The turret links joints 1 and 2 of a wall-mounted 50 kg robot. z runs along joint 1 from the wall plate, y toward the shoulder.
- Joint 1 reducer: seat z 212 facing −z, 360 mm across, 300 mm pilot, 16 M12 on 330 mm.
- Joint 2: axis along x at y 150, z 565. Reducer with those flange sizes, seat x −75 facing +x; motor seat x −190 facing −x.
- Joint 1 motor: seat z 300 facing +z, 288 mm out at 188°. Gears between z 235 and 268: wheel 222 mm, idler 150 mm at 180 mm.
- Motors: 114.3 mm pilot, four M12 on 200 mm.
- Stops: a toggle at radius 222, z 168–198, its flank 34° off the radius when it stops the turret; a 60 mm sleeve at radius 262 about joint 2, x −62 to −6.
- Cables pass through joint 1. Their bush holder has three M6 on 112 mm at z 284, and their clamp two M6, 54 mm apart, at x 103, y −55, z 305.
- Motor cover: three posts on M10 studs in the drum's back, x −188, at y 355, z 510; y 280, z 675; y 105, z 686.

Peak 7,800 N m per joint. Grease inside, coolant outside. 40 a year.

Four seats face four ways and must hold their places under 7,800 N m, with gears running in grease between them. One casting does this without joints. I take ductile iron: it is more than twice as stiff as aluminium in the same room, and the mass lies close to joint 1, where it costs little torque. At 40 a year it is sand-cast in a package of cores. Each seat has 3 mm of stock and is milled.

Joint 2 sits in a 500 mm drum with 12 mm walls. An inner web keeps grease near its reducer. A neck of one rear wall, two posts and a raking rib carries the drum. The gears run in a closed tunnel that ends under the joint 1 motor's 34 mm pad.

Joint 1's stop is a 48 mm horn. The toggle's flank meets it aslant, which leaves the force a lever of 222 × cos 34° = 185 mm about joint 1. The peak torque thus puts 42 kN on the horn, 20 mm from the root, and gives 78 MPa, under a third of the iron's yield. Two lugs on the drum's rim stop joint 2.

The model, in build123d:

```python
"""Turret."""

import functools
import math
from collections import namedtuple
from build123d import *

J2_RISE = 565
J2_OFFSET = 150
ARM_DIP = 8
J2_RANGE = (ARM_DIP - 90, ARM_DIP + 135)
OVERRUN = 3
Motor = namedtuple("Motor", "square flange pilot pcd screw shaft reach body cap kg")
LARGE = Motor(174, 16, 114.3, 200, 12, 35, 64, 230, 40, 31)
Reducer = namedtuple("Reducer", "d thick pilot spigot case carrier face out shaft bore tail seat rim kg seal", defaults=[0])
R1 = Reducer(360, 60, 300, 18, (330, 16, 12, 60), 280, 72, (200, 12, 16, 50), 100, 76, 50, 25, None, 56, 114)
R2 = Reducer(360, 60, 300, 18, (330, 16, 12, 65), 280, 67, (200, 18, 16, 50), 56, 0, 108, 0, (450, 1), 66)
Bearing = namedtuple("Bearing", "bore d wide")
B3204 = Bearing(20, 47, 20.6)
Circlip = namedtuple("Circlip", "bore groove wide thick ring")
CIRCLIP_47 = Circlip(47, 49.5, 1.85, 1.75, 4.4)
J1_SEAL = (70, 90, 10)
PRESS = 0.02
TIGHT, CLOSE = -0.015, 0.02  # a wheel's bore is pressed onto its keyed seat, and drawn off by its holes; a pinion's slides onto its motor
N6 = -0.02
Gear = namedtuple("Gear", "module teeth wide bore hub holes fit seat", defaults=[TIGHT, None])
Seat = namedtuple("Seat", "bore shoulder bearing clip")
J1_PINION, J1_WHEEL = Gear(3, 24, 26, 35, (54, 16), None, CLOSE), Gear(3, 72, 24, 100, None, (158, 10, 24), 3 * TIGHT)
J1_IDLER = Gear(3, 48, 24, B3204.d, (60, 4.5), (92, 6, 24), N6, Seat(41, 2, B3204, CIRCLIP_47))
LEAD_IN = 0.6
STOCK = 3
CLAMP = (24, 70, 47)
CLAMP_SCREWS = [(0, -27), (0, 27)]
J1_SEAT, TURRET_TOP, J1_MOTOR_Z, J1_PAD, TUNNEL, J1_GEAR_Z, J1_GEAR_ANGLE = 212, 284, 300, 34, (235, 268), 237, 188
DRUM_D, DRUM_X, J2_SEAT, J2_MOTOR_X, TURRET_WALL, NECK_BACK = 500, (-188, -78), -75, -190, 12, -137
POST_STUD = 10
IDLER_HEAD, IDLER_BOSS, IDLER_SPACER, IDLER_RING_Z = 32, 26, 7, J1_GEAR_Z + J1_IDLER.seat.shoulder
IDLER_BOSS_Z, IDLER_BORE = IDLER_RING_Z + B3204.wide + IDLER_SPACER, B3204.bore - PRESS  # the pin slides through the ring, and is tight in the boss
J2_WEB, CORE_HOLES, GREASE_DUCT = (-120, -108), (10, 180, 235), 135  # the web closes the J2 reducer's grease room of 1.5 l; the duct's radius
BUNDLE_AT = (12, 0)
BUSH_PCD = 112
BUSH_TURN = -55
BUNDLE_WAY = -25
TURRET_CLAMP = (106, 305)
MOTOR_POSTS = [(355, 510), (280, 675), (105, 686)]
STOP_SLEEVE = (60, 56)
HORN_R = 222
HORN_D = 48
HORN_Z = (170, 204)
J2_PIN, J2_HORN_R, J2_HORN_X, J2_HORN_ARC = (262, 4), (236, 290), (DRUM_X[0] + 9, -30), 16  # a pin: radius, angle
J3_RING = (34, 12)
J3_PIN = (182, 195)
ZERO_HOLE = (4, 8)  # a pair at each joint: a gauge with two pins enters both when the axis stands at zero
ADD, CUT = Mode.ADD, Mode.SUBTRACT
ON_FLOOR = (Align.CENTER, Align.CENTER, Align.MIN)


def sin(degrees):
    return math.sin(math.radians(degrees))


def cos(degrees):
    return math.cos(math.radians(degrees))


def polar(r, angle, about=(0, 0)):
    return about[0] + r * cos(angle), about[1] + r * sin(angle)


def circle_of(pcd, count, about=(0, 0), start=None):
    """Evenly spaced points, the first half a step from x."""
    return [polar(pcd / 2, (180 / count if start is None else start) + k * 360 / count, about) for k in range(count)]


def centres(a, b):
    return a.module * (a.teeth + b.teeth) / 2


def facing(origin, z, x):
    return Plane(origin=origin, x_dir=x, z_dir=z)


X, Y, Z = Vector(1, 0, 0), Vector(0, 1, 0), Vector(0, 0, 1)
ACROSS = Plane.YZ  # sketch in y and z, extrude along x
J1_IDLER_AT = polar(centres(J1_WHEEL, J1_IDLER), J1_GEAR_ANGLE)
J1_MOTOR_AT = polar(centres(J1_WHEEL, J1_IDLER) + centres(J1_IDLER, J1_PINION), J1_GEAR_ANGLE)
J2_AT = (J2_OFFSET, J2_RISE)
J2_BEYOND, J3_BEYOND = (OVERRUN + math.degrees(math.asin(d / 2 / r)) for (d, _), (r, _) in ((STOP_SLEEVE, J2_PIN), (J3_RING, J3_PIN)))
J2_HORNS = [90 + ARM_DIP + J2_PIN[1] - limit - side * J2_BEYOND for limit, side in zip(J2_RANGE, (-1, 1))]  # their faces, about J2
J1_PLANE, J1_MOTOR_PLANE = facing((0, 0, J1_SEAT), -Z, polar(1, J1_GEAR_ANGLE)), facing((*J1_MOTOR_AT, J1_MOTOR_Z), Z, X)
J2_PLANE, J2_MOTOR_PLANE = facing((J2_SEAT, *J2_AT), X, Y), facing((J2_MOTOR_X, *J2_AT), -X, Y)
BUNDLE_EXIT = polar(BUNDLE_AT[0], BUSH_TURN)
TURRET_CLAMP_SEAT = facing((*polar(TURRET_CLAMP[0], BUNDLE_WAY, BUNDLE_EXIT), TURRET_CLAMP[1]), Z, polar(1, BUNDLE_WAY))
Cut = namedtuple("Cut", "plane d floor top hole lead_in", defaults=[0])
Flat = namedtuple("Flat", "plane wide high floor top")


def faced(plane, d, hole, at=0):
    return Cut(plane, d, at, at + STOCK, hole)


def bored(plane, d, depth, hole=None):
    return Cut(plane, d, -depth, 0, d - 2 * STOCK if hole is None else hole, LEAD_IN)


TURRET_CUTS = [faced(J1_PLANE, R1.d, R1.pilot - 6), bored(J1_PLANE, R1.pilot, 21), faced(J2_PLANE, R2.d, R2.pilot - 6), bored(J2_PLANE, R2.pilot, R2.spigot + 2),
               Flat(J1_MOTOR_PLANE, 178, 178, 0, STOCK), bored(J1_MOTOR_PLANE, LARGE.pilot, 33),
               faced(J2_MOTOR_PLANE, 234, 108), bored(J2_MOTOR_PLANE, LARGE.pilot, 31),
               bored(facing((0, 0, TUNNEL[1]), -Z, X), *J1_SEAL[1:], 74),
               Cut(facing((*J1_IDLER_AT, J1_SEAT), -Z, X), IDLER_HEAD, J1_SEAT - TUNNEL[0] - 1, 0, 0)]
IDLER_FACE = faced(facing((*J1_IDLER_AT, IDLER_BOSS_Z), -Z, X), IDLER_HEAD - 2, 0)  # reached through the pin's hole


def disc(d, z0, z1, on=Plane.XY, at=((0, 0),), mode=ADD, end=None):
    """Cylinders along the plane's z; with end, cones that have that diameter at z1."""
    with Locations(*[on.location * Pos(x, y, z0) for x, y in at]):
        Cone(d / 2, end / 2, z1 - z0, align=ON_FLOOR, mode=mode) if end else Cylinder(d / 2, z1 - z0, align=ON_FLOOR, mode=mode)


def holes(d, depth, on, at):
    """Holes drilled into the plane from above."""
    disc(d, -depth, 0, on, at, CUT)


def outline(points, plane, r=0):
    with BuildSketch(plane) as sketch:
        Polygon(*points, align=None)
        if r:
            fillet(sketch.vertices(), r)
    return sketch.sketch


def prism(points, z0, z1, on=Plane.XY, r=0, mode=ADD):
    extrude(outline(points, on.offset(z0), r), z1 - z0, dir=on.z_dir, mode=mode)


def corners(x0, x1, y0, y1):
    return [(x0, y0), (x1, y0), (x1, y1), (x0, y1)]


def rectangle(wide, high):
    return corners(-wide / 2, wide / 2, -high / 2, high / 2)


def lobes(circles, z0, z1, on=Plane.XY, mode=ADD):
    """The belt line round circles (centre, diameter), listed anticlockwise, extruded."""
    tangents = []
    for (a, d), (b, e) in zip(circles, circles[1:] + circles[:1]):
        way = math.degrees(math.atan2(b[1] - a[1], b[0] - a[0]) - math.acos((d - e) / 2 / math.dist(a, b)))
        tangents.append((polar(d / 2, way, a), polar(e / 2, way, b), way))
    with BuildSketch(on.offset(z0)) as sketch:
        with BuildLine():
            for (centre, d), (_, arrives, w0), (leaves, goes_to, w1) in zip(circles, tangents[-1:] + tangents, tangents):
                ThreePointArc(arrives, polar(d / 2, w0 + (w1 - w0) % 360 / 2, centre), leaves)
                Line(leaves, goes_to)
        make_face()
    extrude(sketch.sketch, z1 - z0, dir=on.z_dir, mode=mode)


def sector(radii, start, end):
    """The corners of a lug between two radii and two angles."""
    inner, outer = radii
    return [polar(inner, start), polar(outer, start), polar(outer, (start + end) / 2), polar(outer, end), polar(inner, end)]


def spun(points, on=Plane.XY, mode=ADD):
    """Points (radius, z) revolved about the plane's z."""
    revolve(outline(points, facing(on.origin, -on.y_dir, on.x_dir)), Axis(on.origin, on.z_dir), mode=mode)


def machine(cuts):
    for cut in cuts:
        if isinstance(cut, Flat):
            prism(rectangle(cut.wide, cut.high), cut.floor, cut.top + 0.5, cut.plane, 9.5, CUT)
        else:
            disc(cut.d, cut.floor, cut.top + 0.5, cut.plane, mode=CUT)
            if cut.lead_in:
                disc(cut.d, -cut.lead_in, 0, cut.plane, mode=CUT, end=cut.d + 2 * cut.lead_in)


def case_holes(reducer, plane, depth):
    holes(reducer.case[2], depth, plane, circle_of(*reducer.case[:2]))


def radial(r, angle, along, about=Plane.XY):
    """A plane on a cylinder about the plane's z, facing out."""
    out = about.x_dir * cos(angle) + about.y_dir * sin(angle)
    return facing(about.origin + about.z_dir * along + out * r, out, about.z_dir)


def zero_holes(*seats):
    for seat in seats:
        disc(ZERO_HOLE[0], -ZERO_HOLE[1], 1, seat, mode=CUT)


def motor_holes(motor, plane, depth):
    holes(motor.screw, depth, plane, circle_of(motor.pcd, 4))


@functools.cache
def turret_casting():
    wall, (back, front) = TURRET_WALL, DRUM_X
    drum = facing((0, *J2_AT), X, Y)
    with BuildPart() as turret:
        spun([(0, J1_SEAT - STOCK), (R1.d / 2 - 2, J1_SEAT - STOCK), (R1.d / 2 - 2, J1_SEAT + 2), (186, J1_SEAT + 2), (186, 244), (164, 252),
              (164, TURRET_TOP - 8), (156, TURRET_TOP), (0, TURRET_TOP)])
        lobes([((-60, -6), 184), (J1_MOTOR_AT, 150)], TUNNEL[0] - wall, TURRET_TOP - 1)  # gear tunnel
        lobes([((-60, -6), 186), (J1_IDLER_AT, 186)], TUNNEL[0] - wall - 1, TURRET_TOP - 2)
        prism(rectangle(174, 174), -J1_PAD, STOCK, J1_MOTOR_PLANE, 12)
        spun([(0, back), (DRUM_D / 2 - 8, back), (DRUM_D / 2, back + 8), (DRUM_D / 2, front - 4), (DRUM_D / 2 - 4, front), (R2.d / 2 - 2, front),
              (R2.d / 2 - 2, J2_SEAT + STOCK), (0, J2_SEAT + STOCK)], drum)
        disc(228, J2_MOTOR_X - STOCK, back + 1, drum)
        prism(rectangle(*CLAMP[:2]), TURRET_TOP - 1 - TURRET_CLAMP[1], 0, TURRET_CLAMP_SEAT, 4)
        with BuildPart(mode=ADD):  # neck: a rear wall, two posts and a raking rib on a shelf
            prism([(NECK_BACK, 245), (-115, 225), (100, 225), (338, 408), (J2_OFFSET, J2_RISE), (-90, 612), (NECK_BACK, 585)], back + 1, front - 6, ACROSS, 6)
            for window in ([(-113, 292), (-6, 292), (-6, 445), (-113, 540)], [(36, 292), (116, 292), (116, 450), (36, 450)],
                           [(146, 292), (298, 408), (146, 408)]):
                prism(window, back, front, ACROSS, 8, CUT)
        prism([(J2_OFFSET + 240, J2_RISE + 15), (J2_OFFSET + 254, J2_RISE + 30), (J2_OFFSET + 234, J2_RISE + 112), (J2_OFFSET + 205, J2_RISE + 120)], back + 1, back + 50, ACROSS, 3)  # raised pad on the drum's rim
        for face, side in zip(J2_HORNS, (1, -1)):  # the J2 stops
            prism(sector(J2_HORN_R, *sorted((face, face + side * J2_HORN_ARC))), *J2_HORN_X, drum, 3)
        disc(HORN_D, HORN_Z[0], TUNNEL[0] - wall, at=[(-HORN_R, 0)])  # the J1 stop; its foot spans the tunnel's floor
        prism([(-HORN_D, HORN_Z[1]), (HORN_D / 2 + 2, HORN_Z[1]), (HORN_D * 0.75, TUNNEL[0] - wall), (-2 * HORN_D + 10, TUNNEL[0] - wall)],
              -HORN_R - HORN_D / 2 - 1, HORN_D / 2 - HORN_R + 1, ACROSS)
        spun([(115, back + wall), (DRUM_D / 2 - wall - 6, back + wall), (DRUM_D / 2 - wall, back + wall + 6), (DRUM_D / 2 - wall, front - wall - 6),
              (DRUM_D / 2 - wall - 6, front - wall), (192, front - wall), (184, J2_WEB[0]), (69, J2_WEB[0]), (69, J2_MOTOR_X + 30),
              (112, J2_MOTOR_X + 30)], drum, CUT)
        disc(56, back, back + wall, drum, [polar(185, a) for a in CORE_HOLES], CUT)
        disc(40, back + 1, J2_WEB[0] + 1, drum, [(GREASE_DUCT, 0)])
        disc(20, back + wall, J2_WEB[1] + 1, drum, [(GREASE_DUCT, 0)], CUT)
        spun([(0, -200), (54, -200), (54, J2_WEB[1]), (R2.pilot / 2 - STOCK, J2_WEB[1]), (R2.pilot / 2 - STOCK, J2_SEAT + 10), (0, J2_SEAT + 10)], drum, CUT)
        disc(24, back + 1, back + wall + 8, ACROSS, MOTOR_POSTS)  # back the posts' threads, which are deeper than the wall
        disc(R1.pilot - 2 * STOCK, 200, TUNNEL[0], mode=CUT)
        disc(R1.pilot + 2, *TUNNEL, mode=CUT)
        lobes([((-60, -6), 160), (J1_IDLER_AT, 161)], *TUNNEL, mode=CUT)
        disc(LARGE.pilot - 2 * STOCK, TUNNEL[0] - 3, J1_MOTOR_Z + STOCK, at=[J1_MOTOR_AT], mode=CUT)
        disc(74, 260, TURRET_TOP, mode=CUT)
        disc(IDLER_BOSS, IDLER_BOSS_Z - STOCK, TUNNEL[1] + 1, at=[J1_IDLER_AT])
    return turret.part


TURRET_DECK, DRUM_BACK = Plane.XY.offset(TURRET_TOP), facing((DRUM_X[0], 0, 0), -X, -Y)
GREASE_J1, GREASE_J2 = [(45, -120), (-45, -120)], [(-J2_OFFSET - GREASE_DUCT, J2_RISE)]  # nipple and outlet; J2's outlet is in its reducer
BUSH_SCREWS = circle_of(BUSH_PCD, 3)

with BuildPart() as turret:
    add(turret_casting())
    machine([*TURRET_CUTS, IDLER_FACE])
    case_holes(R1, J1_PLANE, 18.5)
    case_holes(R2, J2_PLANE, 26)
    motor_holes(LARGE, J1_MOTOR_PLANE, 25)
    motor_holes(LARGE, J2_MOTOR_PLANE, 25)
    disc(IDLER_BORE, IDLER_BOSS_Z, J1_MOTOR_Z, at=[J1_IDLER_AT], mode=CUT)  # through, so that the pin can be driven out
    disc(10, DRUM_X[0], DRUM_X[0] + POST_STUD + 5, ACROSS, MOTOR_POSTS, CUT)
    holes(8, TURRET_TOP - TUNNEL[1], TURRET_DECK, GREASE_J1)
    holes(8, TURRET_WALL, DRUM_BACK, GREASE_J2)
    holes(6, 12, TURRET_DECK, BUSH_SCREWS)
    holes(6, 12, TURRET_CLAMP_SEAT, CLAMP_SCREWS)
    zero_holes(radial(186, 270, 229), radial(DRUM_D / 2, 0, -120, facing((0, *J2_AT), X, Y)))

result = turret.part
```
